- Left half of the case of a 7 g camera that hangs under a toy quadcopter and comes off by hand; 50,000 a year.
- Datum, mm: ground z 0, craft's middle y 0, nose −y, joint with the right half x 0.
- Right half: two 1.4 x 4 screws from its side at y −6 and 11, z 18.6, tips at x 2.5. Round each, a socket 3.1 across and 0.5 deep in its joint face.
- Camera board: 13.6 wide, 0.8 thick, underside z 21.2, y −13 to 19.8. Lens barrel 5 across at z 22.3, out forward; glued on it a bezel 11.2 across, y −21.6 to −19. Card 11 x 1 out rearward, from z 22.3.
- Plug: 6 x 3.7, from the left at y 3, above the board.
- Belly: 1 thick, underside z 31.6. Openings 8.2 wide at y −6.9 to −2.1 and 8.1 to 12.9; one 8.4 wide at y −33.8 to −30.95. Foam at y −1.2 to 6.8 pushes down.
- Stay above z 12.

Lens, card and fixings all lie on the joint plane. Split there, each half draws sideways and its openings need no side core. ABS, 1 mm thick, suits both case and catch.

Half of two hooks stands on top. They enter the belly's openings, slide 3 mm forward over its floor, and the foam pulls them down on it. Ahead of them a tongue 1.5 mm thick snaps a 1.2 mm barb into the front opening. Pressed down to release, it strains 1.5 × 1.5 × 1.2/13.5² = 1.5 %. A finger below meets it when the barb is 1.5 mm down, and stops it. At a rib's 0.95 mm and 10 mm long, against 11 mm of tongue, it would be only (0.95/1.5)³ × (11/10)³ = 0.34 times as stiff, and a hard push would overbend the catch. So it is 2 mm thick, which makes it (2/1.5)³ × (11/10)³ = 3.2 times as stiff as the tongue. Its underside is then at z 26.9, and the 11.2 mm bezel reaches z 27.9. The bezel's designer is asked to cut it to 9 mm across, which clears the finger by 0.1 mm, and the right half's designer to make that half of the finger 2 mm thick too.

Two slotted shelves hold the board's edge. The screw bosses are 2.9 mm across and stand 0.5 mm past the joint, into the right half, so they line the halves up. The screws get 3 mm of thread. A port of 8.4 x 4.2 mm takes the plug. The case's lowest point is at z 14.1.

The model, in CadQuery:

```python
"""Camera left."""

import math
import cadquery as cq

SEAM = 40                       # a height above the whole camera
WALL = 1.0
THIN = 0.95                     # ribs and small walls
DRAFT, FINE_DRAFT = 1.0, 0.7
GAP = 0.1                       # between neighbouring mouldings
BELLY = 31.6
FLOOR = BELLY + WALL
CAMERA_PLUG = (6, 3.7)
SCREW = 1.4
PILOT, BOSS = 0.78, 2.1         # pilot and boss in diameters
CAMERA_Z = 22.3
CAMERA = [(-19, 6.3, 6.1), (-16.5, 7.8, 7), (-12.5, 9, 7.8), (-6, 9.6, 8.2), (6, 9.6, 8.2), (15, 9.2, 7.4), (21, 8.2, 6)]
BARREL = 5
CAMERA_SCREWS, CAMERA_SCREW_Z = (-6, 11), 18.6
CAMERA_SHELVES = (-3.2, 8.2)
CAMERA_RING = -14.5                                                           # a groove round its nose, 0.15 deep
CAMERA_HOOKS, HOOK_HALF, HOOK_SLIDE = (-6, 9), 4, 3
CATCH_ROOT, CAMERA_CATCH, CATCH_THICK, CATCH_BARB, CATCH_GAP = -17.5, -31, 1.5, 1.2, 1.1
FINGER_THICK = 2.0              # stiffer than the catch that it stops; clears a bezel 9 across
DAMPER, DAMPER_Y, DAMPER_FITTED = (8, 8, 1.5), -1.2, 1.05
MODULE_HALF, MODULE_Z, MODULE_THICK, LEAD_AT = 6.8, 21.2, 0.8, (7.8, 3)
CARD = (11, 15, 1)
CARD_Z = MODULE_Z + MODULE_THICK + 0.3


def tan(degrees):
    return math.tan(math.radians(degrees))


def row_at(rows, x):
    """The row at x, on curves that pass through the given rows and never overshoot them."""
    rates = [[(v - u) / (b[0] - a[0]) for u, v in zip(a, b)] for a, b in zip(rows, rows[1:])]
    slopes = [rates[0], *([2 * p * q / (p + q) if p * q > 0 else 0 for p, q in zip(a, b)] for a, b in zip(rates, rates[1:])), rates[-1]]
    k = min(max(sum(r[0] <= x for r in rows) - 1, 0), len(rows) - 2)
    h = rows[k + 1][0] - rows[k][0]
    t = (x - rows[k][0]) / h
    return [(1 + 2 * t) * (1 - t) ** 2 * a + t * (1 - t) ** 2 * h * p + t * t * (3 - 2 * t) * b + t * t * (t - 1) * h * q
            for a, b, p, q in zip(rows[k], rows[k + 1], slopes[k], slopes[k + 1])]


def inset(points, depths):
    """An anticlockwise polygon with each side moved inward by its own depth."""
    sides = []
    for a, b, depth in zip(points, points[1:] + points[:1], depths):
        n = cq.Vector(a[1] - b[1], b[0] - a[0]).normalized()
        sides.append((n.x, n.y, n.x * a[0] + n.y * a[1] + depth))
    return [((c * e - f * b) / (a * e - d * b), (a * f - d * c) / (a * e - d * b)) for (a, b, c), (d, e, f) in zip(sides[-1:] + sides, sides)]


def both_sides(half):
    """A symmetric outline from its half at x > 0."""
    return half + [(-x, y) for x, y in reversed(half) if x]


def block(x, y, z):
    """A box between two values of x, y and z."""
    return cq.Workplane("XY", origin=(x[0], y[0], z[0])).box(x[1] - x[0], y[1] - y[0], z[1] - z[0], centered=False)


def camera_skin(depth):
    front, back = CAMERA[0][0] + depth, CAMERA[-1][0] - depth
    wires = []
    for k in range(15):
        y = front + (back - front) * k / 14
        _, wide, high = row_at(CAMERA, y)
        d = depth * math.hypot(1, row_at(CAMERA, y + 0.5)[1] - row_at(CAMERA, y - 0.5)[1])
        ring = [cq.Vector((wide - d) * math.sin(math.radians(a)), y, CAMERA_Z + (high - d) * math.cos(math.radians(a)))
                for a in range(0, 360, 20)]
        ring = ring[13:] + ring[:13]
        wires.append(cq.Wire.assembleEdges([cq.Edge.makeSpline(ring, periodic=True, parameters=list(range(len(ring) + 1)))]))
    ends = both_sides([(0, front + 0.01), (12, front + 12 * tan(DRAFT)), (12, back - 12 * tan(DRAFT)), (0, back - 0.01)])
    return cq.Workplane(obj=cq.Solid.makeLoft(wires)).intersect(
        cq.Workplane("XY", origin=(0, 0, CAMERA_Z - 10)).polyline(ends).close().extrude(20))


def camera_mount():
    # The saddle with two hooks that slide forward over the belly's floor and a hollow for the damper, which pushes them down on it.
    # Ahead of them the springy catch, and under that a thicker finger that stops it
    top, nose, back = BELLY - GAP, CAMERA[0][0], CAMERA_HOOKS[-1] + 3
    under, seat, finger = top - CATCH_THICK, BELLY - DAMPER_FITTED, top - CATCH_THICK - CATCH_GAP
    front_hook, rear_hook = ([(y + 0.8, top), (y + 0.8, FLOOR + 1.3), (y - HOOK_SLIDE + 0.3, FLOOR + 1.3), (y - HOOK_SLIDE + 0.3, FLOOR + 0.55), (y - 1.8, FLOOR), (y - 0.8, FLOOR), (y - 0.8, top)]
                             for y in CAMERA_HOOKS)
    start, end = DAMPER_Y - HOOK_SLIDE, DAMPER_Y + DAMPER[1] + 0.4
    catch = [(CAMERA_CATCH, top), (CAMERA_CATCH, top + CATCH_BARB), (CAMERA_CATCH - 0.6, top + CATCH_BARB), (CAMERA_CATCH - 2.6, top), (CAMERA_CATCH - 5, top - 1.4),
             (CAMERA_CATCH - 5, top - 2.6), (CAMERA_CATCH - 2, under), (CATCH_ROOT, under)]
    stop = [(CATCH_ROOT, finger), (CAMERA_CATCH + 2.5, finger), (CAMERA_CATCH + 2.5, finger - FINGER_THICK), (nose + 0.5, finger - FINGER_THICK)]
    points = [(nose + 0.5, CAMERA_Z), (back, CAMERA_Z), (back, top), *rear_hook, (end, top), (end, seat), (start, seat), (start, top), *front_hook, *catch, *stop]
    lean = [0 if a[1] == b[1] == FLOOR else HOOK_HALF * tan(FINE_DRAFT) for a, b in zip(points, points[1:] + points[:1])]
    profiles = [cq.Wire.makePolygon([cq.Vector(x, y, z) for y, z in profile], close=True)
                for x, profile in ((0, points), (HOOK_HALF, inset(points, lean)))]
    return cq.Workplane(obj=cq.Solid.makeLoft(profiles, True))


def camera_opening():
    """The plug's port, open to the side."""
    (_, y), (wide, high), low = LEAD_AT, CAMERA_PLUG, MODULE_Z + MODULE_THICK
    port = cq.Sketch().rect(wide + 2.4, high + 0.5).vertices().fillet(0.5)
    return cq.Workplane("YZ", origin=(6, y, low + high / 2)).placeSketch(port).extrude(6, taper=-FINE_DRAFT)


def camera_ports():
    """The lens hole, the card's slot and the hollow in the saddle, which lie on the seam."""
    front, back = CAMERA[0][0], CAMERA[-1][0]
    wide, high = CARD[0] / 2 + 0.3, CARD[2] / 2 + 0.2
    slot = both_sides([(0, -high - 0.1), (wide, -high), (wide, high), (0, high + 0.1)])
    return [cq.Workplane("XZ", origin=(0, front - 1, CAMERA_Z)).circle((BARREL + 0.1) / 2).extrude(-2.5),
            cq.Workplane("XZ", origin=(0, back - 1.5, CARD_Z + CARD[2] / 2)).polyline(slot).close().extrude(-2.5),
            block((WALL - HOOK_HALF, HOOK_HALF - WALL), (CATCH_ROOT + 2, CAMERA_HOOKS[0] - 2), (CAMERA_Z + 4, BELLY - GAP - 1.2))]


def make_camera_left():
    screws = [(y, 0) for y in CAMERA_SCREWS]
    fittings = (cq.Workplane("YZ", origin=(-0.5, 0, CAMERA_SCREW_Z)).pushPoints(screws)
                .circle(BOSS * SCREW / 2).extrude(10.5, taper=-FINE_DRAFT))
    for y in CAMERA_SHELVES:
        shelf = block((MODULE_HALF - 0.7, 10), (y, y + THIN), (MODULE_Z - 1.4, MODULE_Z + 2.2))
        module = block((-MODULE_HALF - 0.05, MODULE_HALF + 0.05), (y - 1, y + 2), (MODULE_Z, MODULE_Z + MODULE_THICK + 0.05))
        fittings = fittings.union(shelf.cut(module))
    groove = block((-12, 12), (CAMERA_RING - 0.2, CAMERA_RING + 0.2), (0, SEAM)).cut(camera_skin(0.15))
    half = (
        camera_skin(0)
        .cut(groove)
        .union(camera_mount())
        .cut(camera_skin(WALL))
        .intersect(block((0, 20), (-40, 40), (0, 40)))
        .union(fittings.intersect(camera_skin(WALL / 2)))
    )
    for opening in [*camera_ports(), camera_opening()]:
        half = half.cut(opening)
    pilots = cq.Workplane("YZ", origin=(-1, 0, CAMERA_SCREW_Z)).pushPoints(screws).circle(PILOT * SCREW / 2).extrude(6)
    return half.cut(pilots)


result = make_camera_left()
```
